Twelve thousand shafts a year are needed for the small motors of a quadcopter. The shaft joins the rotor cap to two bearings and centres the propeller. Heights are from the motor's mounting face, z up.

- Bearings: 1.5 mm bore, at z = 0 to 2 and 6 to 8; inner rings 2.2 mm across.
- Rotor cap: 2.0 mm bore, underside at z = 8.9, top at 11.5. It is pressed on from above and must stop at that height.
- Propeller: 1.48 mm bore, from z = 11.5 to 16.2, pushed on by hand.
- Below the lower bearing come a 0.2 mm shim and a 0.3 mm E-clip, DIN 6799 size 1.2. They turn inside a hole in the 3 mm arm.
- Thrust is 4 N upward, at about 34,500 rpm; without load the motor reaches 51,800 rpm.

The shaft is thin almost everywhere but needs a flange and a collar in the middle. Turning those from 3 mm bar wastes about 70% of it, but that is only 0.7 g a shaft, or 8 kg a year, which costs less than a set of heading tools. Heading would also have to gather 7.4 mm of 1.5 mm wire, nearly five diameters, and two blows manage about four and a half. So the shaft is turned from 420 stainless bar on a sliding-head lathe, clip groove included. Then it is hardened, and both fits are ground: the collar to its press fit, and the thin ends to 1.49 mm, free in the bearings and 0.01 mm tight in the propeller.

The collar is 2.02 mm, a press fit in the cap. The 3 mm flange under it stops the cap at z = 8.9. Below the flange a 2.1 mm land rests on the upper bearing; being smaller than the 2.2 mm inner ring, it touches only the part that turns.

The groove is 1.2 mm across and 0.4 mm wide, which gives the clip 0.1 mm of play. At 4 N its core carries 3.5 MPa. Another 0.8 mm of shaft backs the clip. Both ends are bevelled to lead in.

CAD program (CadQuery, mm):

```python
"""Motor shaft."""

import cadquery as cq

LEAD_IN = 0.3
MOTOR_L = 17.6
PROP_SEAT_Z = 11.5
SPIGOT_Z = 8
CAP_Z = 8.9
PRESS = 0.02
SHAFT_D, SHAFT_PLAY, COLLAR_D, SHAFT_TAIL = 1.5, 0.01, 2, 1.4  # collar in the cap
FLANGE_D, FLANGE_T, LAND_D = 3, 0.6, 2.1  # the cap is pressed down to the flange; the land under it bears on the inner ring
SHIM_T = 0.2
ECLIP_GROOVE = 1.2
ECLIP_T = 0.3
ECLIP_PLAY = 0.1
COLLAR_TOP = PROP_SEAT_Z - 0.1


def revolved(profile):
    """A solid of revolution about z from (radius, z) corners."""
    return cq.Workplane("XZ").polyline(profile).close().revolve(360, (0, 0), (0, 1))


r, collar, top = (SHAFT_D - SHAFT_PLAY) / 2, (COLLAR_D + PRESS) / 2, MOTOR_L - SHAFT_TAIL
shaft = revolved([(0, -SHAFT_TAIL), (r - LEAD_IN, -SHAFT_TAIL), (r, LEAD_IN - SHAFT_TAIL), (r, SPIGOT_Z), (LAND_D / 2, SPIGOT_Z), (LAND_D / 2, CAP_Z - FLANGE_T),
                  (FLANGE_D / 2, CAP_Z - FLANGE_T), (FLANGE_D / 2, CAP_Z), (collar, CAP_Z), (collar, COLLAR_TOP - LEAD_IN), (r, COLLAR_TOP),
                  (r, top - LEAD_IN), (r - LEAD_IN, top), (0, top)])
groove = (
    cq.Workplane("XY")
    .workplane(offset=-SHIM_T)
    .circle(SHAFT_D)
    .circle(ECLIP_GROOVE / 2)
    .extrude(-(ECLIP_T + ECLIP_PLAY))
)

result = shaft.cut(groove)
```
